Each truck has two straight legs that run from its bulkhead to the load wheels. This part forms a leg's outer half.

Measure lengths from the bulkhead's rear face and heights from the floor. An upright spar plate spans heights 60 to 250 mm; its outer face lies 110 mm inside the truck's flank. Your part fills that space, flush with the flank and with the spar's edges. A wheel arch of 161 mm radius, centred 1,040 mm back, limits its length.

The wheel pushes up with 27 kN at 1,040 mm, so the root sees 28 kN m. The spar and the track on its inner side share this, with a second moment of 19.3 million mm⁴.

On the right leg, scanner leads pass through the outer wall 360 mm back and 127 mm up, in a bushing for a 22 mm hole. Quantity: 600 a year, left and right together.

A channel with its back outward gives the smooth flank, and the spar plate closes it into a box. No mill stocks a channel of 190 × 110 mm with 6 mm walls, so I fold it from 6 mm S355 plate. The blank is laser-cut with its hole, which leaves two bends and paint. The program draws the corners sharp; they are folded to a 10 mm inside radius.

It is 877 mm long and ends 2 mm before the wheel arch. With its rounded corners its second moment is 13.4 million mm⁴, which brings the leg to 32.7 million. At the root, 28 kN m × 95 mm / 32.7 million mm⁴ gives 81 MPa, well below the steel's 355 MPa yield.

The 22 mm cable hole sits 28 mm off the channel's middle. The same piece, turned over, serves the left leg, where the hole is simply unused. That keeps all 600 pieces alike.

The part in FreeCAD (millimetres):

```python
"""Leg box, as on the right leg: x runs inward from the flank, y up from mid-height, 155 above the floor, and z back from the bulkhead's rear face."""

import FreeCAD as App
import Part
from FreeCAD import Vector

HALF = 635
BELLY_Z = 60
BELT_Z = 250
BULKHEAD_Y, BULKHEAD_T = 750, 10
BAY_Y = BULKHEAD_Y + BULKHEAD_T
SIDE_SCANNER = (796, 1120)
AXLE_Y = 1800
SPAR_X = 505
SPAR_T = 20
LEG_BOX_END = AXLE_Y - 163
LEG_WALL = 6
BUSHING_D = 22
X = Vector(1, 0, 0)


def channel(h, w, t):
    """A channel with its back on the y axis and its legs toward x, its corners drawn sharp."""
    corners = [(0, -h / 2), (w, -h / 2), (w, t - h / 2), (t, t - h / 2), (t, h / 2 - t), (w, h / 2 - t), (w, h / 2), (0, h / 2)]
    points = [Vector(x, y, 0) for x, y in corners]
    return Part.Face(Part.makePolygon(points + points[:1]))


LEG_HOLE = Vector(0, -28, SIDE_SCANNER[1] - BAY_Y)


def make_leg_box():
    box = channel(BELT_Z - BELLY_Z, HALF - SPAR_X - SPAR_T, LEG_WALL).extrude(Vector(0, 0, LEG_BOX_END - BAY_Y))
    return box.cut(Part.makeCylinder(BUSHING_D / 2, LEG_WALL, LEG_HOLE, X))


result = make_leg_box()
Part.show(result)
```
